If a centrifuge rotor of 86 mm radius bursts with an estimated 5 kJ, this part must stop fragments from leaving through the lid; it also passes a 400 N pull at the lid's front edge from the plastic cover to two steel rails. With x to the right and y to the rear of the rotor's axis, the rails lie below it out to x = ±134, under a 2 mm plastic flange, and take M4 screws from below at (±121, -60) and (±121, 90); the cover rests on top with 5 mm wide M4 inserts at (±95, -85) and (±78, 88). Lock hooks rise in front of y = -97 at x = ±109 to ±120, cover ribs of 12 x 2.2 mm pass down at (±98.5, 77), and an 8 mm light rod passes on the axis; the chamber's mouth has 93 mm radius, one hand lifts the lid, and 3,000 are needed a year.

The plate has to cover the whole mouth and be tied to steel, yet stay light enough for a lid. I cut it flat by laser from 1.5 mm S355, which is strong and still stretches before it tears, and zinc-plate it. It weighs about 51,800 x 1.5 x 7.85 / 1,000,000 = 0.6 kg. Whether 1.5 mm holds a burst, only a burst test can prove.

It reaches from rail to rail, 268 mm, and from y = -96 to 100, so it overlaps the mouth at front and rear. The front edge ends just behind the hooks, and its corners are cut off at a slant.

Clinch nuts over the rails take the screws from below, where no spanner could reach the upper side. The holes under the cover's inserts are 4.5 mm, smaller than the inserts, so the screws clamp metal on metal and don't draw the inserts out of the plastic as they are tightened.

The openings for ribs and light rod leave 1 mm and 0.5 mm all round, to keep the steel closed.

The part in build123d (millimetres):

```python
"""Lid plate."""

from build123d import *

CUT = Mode.SUBTRACT
SIDES = (1, -1)
SHEET = 2
CLINCH = 5.4
CLEAR = 4.5
HINGE_Y = 110
LINER_T = 2
LINER_REAR = 101
WINDOW_D = 8
RAIL_Z = 245
RAIL_IN = 109
RAIL_OUT = 134
RAIL_SCREWS, RAIL_WINDOW = [(121, -60), (121, 90)], (-127, 120, -97)
ARMOUR_Z, ARMOUR_T, SHELL_SCREWS = RAIL_Z + SHEET + LINER_T, 1.5, [(95, -85), (78, 88)]  # a steel plate from rail to rail
SPRING_X = (77, 103)
SPRING_L = 36
SPRING_RIBS, SPRING_RIB = [(s * (SPRING_X[1] - 4.5), HINGE_Y - SPRING_L + 3) for s in SIDES], (12, 2.2)


def outline(*corners):
    """A face through corners (x, y) or (x, y, radius)."""
    area = sum(a[0] * b[1] - a[1] * b[0] for a, b in zip(corners, corners[1:] + corners[:1]))
    with BuildSketch() as face:
        Polygon(*[c[:2] for c in corners[::1 if area > 0 else -1]], align=None)
        for corner in corners:
            if len(corner) == 3:
                fillet(face.vertices().sort_by_distance(corner[:2])[0], corner[2])
    return face.sketch


def drill(places, d, depth=6):
    """Holes through the sheet at these places of the piece that is being built."""
    with Locations(*places):
        Cylinder(d / 2, 2 * depth, mode=CUT)


front, rear = RAIL_WINDOW[2] + 1, LINER_REAR - 1
half = [(RAIL_IN - 3, front, 5), (RAIL_OUT, front + 26, 5), (RAIL_OUT, rear, 5)]
with BuildPart() as plate:
    with BuildSketch(Plane.XY.offset(ARMOUR_Z)):
        add(outline(*half, *[(-c[0], *c[1:]) for c in half[::-1]]))
        Circle(WINDOW_D / 2 + 0.5, mode=CUT)
        with Locations(*SPRING_RIBS):
            RectangleRounded(SPRING_RIB[0] + 2, SPRING_RIB[1] + 2, 1, mode=CUT)
    extrude(amount=ARMOUR_T)
    drill([(s * x, y, ARMOUR_Z) for s in SIDES for x, y in RAIL_SCREWS], CLINCH)
    drill([(s * x, y, ARMOUR_Z) for s in SIDES for x, y in SHELL_SCREWS], CLEAR)  # the plate bears on the inserts

result = plate.part
```
